Four M6 bolts, 370 x 630 mm apart, pull a 406 x 610 mm exhaust filter up against the underside of a biosafety cabinet's 1.5 mm roof with an estimated 1.3 kN, still to be tested, and the roof needs a stiff seat on top so that the gasket is pressed evenly. From the filter's centre, a two-sheet damper, 397 mm deep and 608 long, lies on the seat and is held by two 5 mm studs 192 mm to the rear and 200 to either side; with the damper off, the whole filter face inside its 20 mm frame must be open for a leak scan. It works in clean exhaust air under a cover that leaves 428 x 687 mm and 137 mm of height, at 2,000 a year.

The long sides decide this part. The clamping force spread round the gasket is 1,300 N / 1,952 mm = 0.67 N/mm, and between bolts 630 mm apart that bends each long rim with 0.67 x 630² / 8, about 33 N·m. A flat strip 26 mm wide and 3 mm thick would see over 800 MPa. With its edge turned up 40 mm the same strip has a section modulus of about 1,160 mm³ and sees about 28 MPa, so I turn up all four edges.

The plate is 418 x 668 mm in 3 mm 304 stainless, laser-cut, bent and welded to the roof. Its opening is 366 x 570 mm, the filter's face inside the frame, so nothing hides the media during a scan. The upturned edges stand 412 mm apart inside, which lets the damper lie flat between them. Four 6.6 mm holes pass the bolts.

CAD program (build123d, mm):

```python
"""Exhaust seat. Welded on the roof: it backs the exhaust filter's gasket, and with the damper off leaves its whole face open for the leak scan"""

from build123d import *

RIGHT, LEFT = SIDES = 1, -1
PLATE = 3
ROOF_Z = 1428
EXHAUST, EXHAUST_AT = (406, 610, 149), (-260, 180)  # 16 x 24 in: it passes more than the inflow, and the damper trims it
FRAME_W = 20
CLAMP_PAN = (EXHAUST[0] + 4 * PLATE, EXHAUST[1] + 58, 40)
DAMPER_X = -68
EXHAUST_SEAT = Pos(*EXHAUST_AT, ROOF_Z)
ROOF_BOLTS = [EXHAUST_SEAT * p for p in GridLocations(EXHAUST[0] - 36, EXHAUST[1] + 20, 2, 2)]
DAMPER_STUDS = [Pos(DAMPER_X, EXHAUST_AT[1] + k * 200, ROOF_Z) for k in SIDES]


def bent(plane, length, t, *points):
    """Bent sheet that lies to the left of the points. A third number is a bend's inside radius, if that isn't t."""
    near = [Vector(p[0], p[1]) for p in points]
    lefts = [Vector(a.Y - b.Y, b.X - a.X).normalized() for a, b in zip(near, near[1:])]
    far = [p + (a + b) * t / (1 + a.dot(b)) for p, a, b in zip(near, lefts[:1] + lefts, lefts + lefts[-1:])]
    bends = [((*p, t)[2], a.cross(b).Z > 0) for p, a, b in zip(points[1:], lefts, lefts[1:])]
    with BuildSketch(plane) as section:
        with BuildLine():
            FilletPolyline(near, radius=[r + t if outside else r for r, outside in bends])
            FilletPolyline(far, radius=[r if outside else r + t for r, outside in bends])
            Line(near[0], far[0])
            Line(near[-1], far[-1])
        make_face()
    extrude(section.sketch, length, dir=plane.z_dir)


def plate(plane, t, *corners, mode=Mode.ADD):
    with BuildSketch(plane) as outline:
        Polygon(*corners, align=None)
    extrude(outline.sketch, t, dir=plane.z_dir, mode=mode)


def flange(plane, t, a, b, height, lip=0, trim=None, relief=0, radius=None):
    """Folds the edge a-b of a plate (counter-clockwise) up, or down for a negative height; a positive lip points outward."""
    a, b = plane.from_local_coords(a), plane.from_local_coords(b)
    way, length, r = (a - b).normalized(), (a - b).length, radius or t
    start, end = trim or (2 * t + 0.2,) * 2
    section = Plane(b, x_dir=plane.z_dir.cross(way), z_dir=way)
    plate(section.offset(-relief), length + 2 * relief, *rectangle(-r - t, 0, 0, t), mode=Mode.SUBTRACT)
    legs = [(0 if height > 0 else -t, y, r) for y in (0, height)]
    bent(section.offset(end), length - start - end, t, (-r - 2 * t, 0), *legs, *([(lip, height)] if lip else []))


def rectangle(x0, y0, x1, y1):
    return [(x0, y0), (x1, y0), (x1, y1), (x0, y1)]


def pan(length, width, t, *flanges):
    """A rectangular plate with a (height, lip) flange, or None, on its -y, +x, +y and -x edge."""
    corners = rectangle(-length / 2, -width / 2, length / 2, width / 2)
    plate(Plane.XY, t, *corners)
    for a, b, legs in zip(corners, corners[1:] + corners, flanges):
        if legs:
            flange(Plane.XY, t, a, b, *legs)


def holes(d, places, reach=6):
    with Locations(*places):
        Cylinder(d / 2, 2 * reach, mode=Mode.SUBTRACT)


def block(length, width, z0, z1, mode=Mode.ADD):
    with Locations((0, 0, (z0 + z1) / 2)):
        Box(length, width, z1 - z0, mode=mode)


with BuildPart() as exhaust_seat:
    pan(*CLAMP_PAN[:2], PLATE, *[CLAMP_PAN[2:]] * 4)
    block(EXHAUST[0] - 2 * FRAME_W, EXHAUST[1] - 2 * FRAME_W, 0, PLATE, Mode.SUBTRACT)
    holes(6.6, [EXHAUST_SEAT.inverse() * p for p in ROOF_BOLTS])
    holes(5, [EXHAUST_SEAT.inverse() * p for p in DAMPER_STUDS])

result = exhaust_seat.part
```
